A robot's end stop has a greased slider that swings ±13° in a curved track, and this part keeps it from climbing out. Radii are from the turning axis and angles from the track's middle: the slider's shoe reaches out to 328 mm and lies 0.5 mm below a flat land that starts there, with M6 threads at radius 343, at ±7.5° and ±22.5°; a dog on the shoe and the pin that pushes it rise above the land and sweep out to 287 mm, and other rotating parts pass 25 mm above it. In daily use there is only friction, but in a crash the pin pushes with up to 120 kN, 28 mm above the point of resistance, and drives the slider up to 21° past its swing, while the 125 mm long shoe tries to lift at its trailing end; the yearly need is 600.

A flat ring segment does this job, so it is laser cut from 12 mm S355 and zinc plated, with no second operation.

The inner edge is at 292 mm radius. That clears the dog and pin by 5 mm and still covers 36 mm of the shoe. The segment spans ±25°, which covers nearly all of the shoe at either end of its swing. In a crash the slider runs on to 34°, but the shoe's trailing end, which is the one that lifts, is then at about 20° and still under the plate. Four 11 mm holes lie over the land's threads, and plate and screw heads together stand 22 mm high, under the 25 mm allowed.

The weak point is the crash. 120 kN × 28 mm over a 125 mm shoe lifts one end with about 27 kN. That acts at the land's edge, 15 mm inside the screws, while the plate's rim bears on the land 13 mm outside them. The screws then pull with 27 × 28 / 13 = 58 kN, or 29 kN on each of the nearest two, and an M6 screw of class 12.9 breaks at about 24 kN. So the guide is held by M10×30 screws of class 12.9, one of which alone breaks only at about 70 kN. The land's M6 threads don't take them, so I ask the designer of the robot's base, which carries the land, for M10 threads, 20 mm deep, in the same places. Midway between two screws 90 mm apart, the lift bends the 64 mm wide plate with 27 kN × 90 mm / 4 = 608 N m. In 6 mm S235 it would see 1580 MPa, against a yield of 235 MPa. At 12 mm thick it sees 395 MPa. This is past the 355 MPa at which S355 yields, so the plate may stay bent, but a flat section gives way only at 1.5 times its yield, here 530 MPa. I accept a bent plate after such a stop and treat it as a piece to renew. A test must show that the slider stays in its track.

The model, in OpenSCAD:

```openscad
/*
Slider guide. Keeps the greased slider down in its track.
*/

$fn = 96;
eps = 0.01;

M10_CLEAR = 11;

STOP_X = 255;
TRACK_R = 328;
GUIDE_SCREWS = [for (k = [0:3]) polar(TRACK_R + 15, 180 + 15 * (k - 1.5))];
STOP_SLEEVE_OUTER = 62;
GUIDE_T = 12;  // with M10 screws, holds the shoe down in a crash

function polar(r, angle) = r * [cos(angle), sin(angle)];

// Part of a ring, on both sides of -X, with round corners. Its ends lie on the radii at that angle.
module sector(r0, r1, angle, corner, steps = 100) {
    offset(r = corner)
        offset(delta = -corner)
            polygon(concat(
                [for (i = [0:steps]) polar(r1, 180 - angle + 2 * angle * i / steps)],
                [for (i = [0:steps]) polar(r0, 180 + angle - 2 * angle * i / steps)]
            ));
}

module slider_guide() {
    difference() {
        linear_extrude(GUIDE_T)
            sector(STOP_X + STOP_SLEEVE_OUTER / 2 + 6, TRACK_R + 28, 25, 6);
        for (p = GUIDE_SCREWS)
            translate([p[0], p[1], -eps])
                cylinder(d = M10_CLEAR, h = GUIDE_T + 2 * eps);
    }
}

slider_guide();
```
